A service opening 771 mm wide and 486 mm high, in a flat 3 mm steel panel on a machine's arm, needs a door that keeps dust off the valves behind. It turns on two weld-on hinges 80 mm long, centred 205 mm above and below mid-height, with their pins 415.5 mm from the opening's middle. On the other side a second door's edge lies 411.5 mm from that middle. Two lever latches hold this door, 225 mm above and below mid-height and 362.5 mm from the middle. Each has a 12 mm spindle between two M5 screws, 15 mm to either side. Four doors a year.

The door only has to cover the opening and lie flat, so it is one plain sheet of 2 mm S235, laser-cut, ground along its outer edges and painted. It weighs under 7 kg, which two hinges carry easily.

At 815 x 530 mm it laps the opening by 22 mm on every side. That keeps splashes and most dust out without a folded rim, though there is no gasket. Its edge stops 4 mm from the neighbouring door, so the two don't rub. The hinge pins stand 8 mm outside the opposite edge, where the leaves are welded on.

Each latch gets a 14 mm hole, 1 mm clear round its spindle, and two 5.5 mm holes for its screws. The corners are rounded 4 mm. The laser leaves the door's outer edges sharp, and a hand meets them each time it swings the door. So both faces' edges are ground 0.5 mm x 45° all round before painting.

The model, in CadQuery:

```python
"""Outer door."""

import cadquery as cq

CLEAR = {5: 5.5, 6: 6.6, 8: 9, 10: 11, 12: 13.5, 16: 17.5, 20: 22, 24: 26}  # ISO 273 clearance holes
SIDES = (-1, 1)
DOOR_W = 815
DOOR_H = 530
DOOR_T = 2
DOOR_GAP = 4
EDGE_BREAK = 0.5  # x 45 deg, ground before painting, as a hand meets these edges
LATCH_ZS, LATCH_Y, LATCH_SCREW_YS = {-1: 175, 1: 225}, 47, (32, 62)


def holes(body, d, places):
    """Round holes through the door leaf."""
    return body.copyWorkplane(cq.Workplane("YZ")).pushPoints(places).circle(d / 2).cutBlind(DOOR_T)


side = 1

seam = (DOOR_W + DOOR_GAP) / 2
leaf = (
    cq.Workplane("YZ")
    .rect(DOOR_W, DOOR_H)
    .extrude(DOOR_T)
    .edges("|X")
    .fillet(4)
    .faces("<X or >X")
    .edges()
    .chamfer(EDGE_BREAK)
)
zs = [level * LATCH_ZS[side] for level in SIDES]
leaf = holes(leaf, 14, [(side * (LATCH_Y - seam), z) for z in zs])
leaf = holes(leaf, CLEAR[5], [(side * (y - seam), z) for z in zs for y in LATCH_SCREW_YS])

result = leaf
```
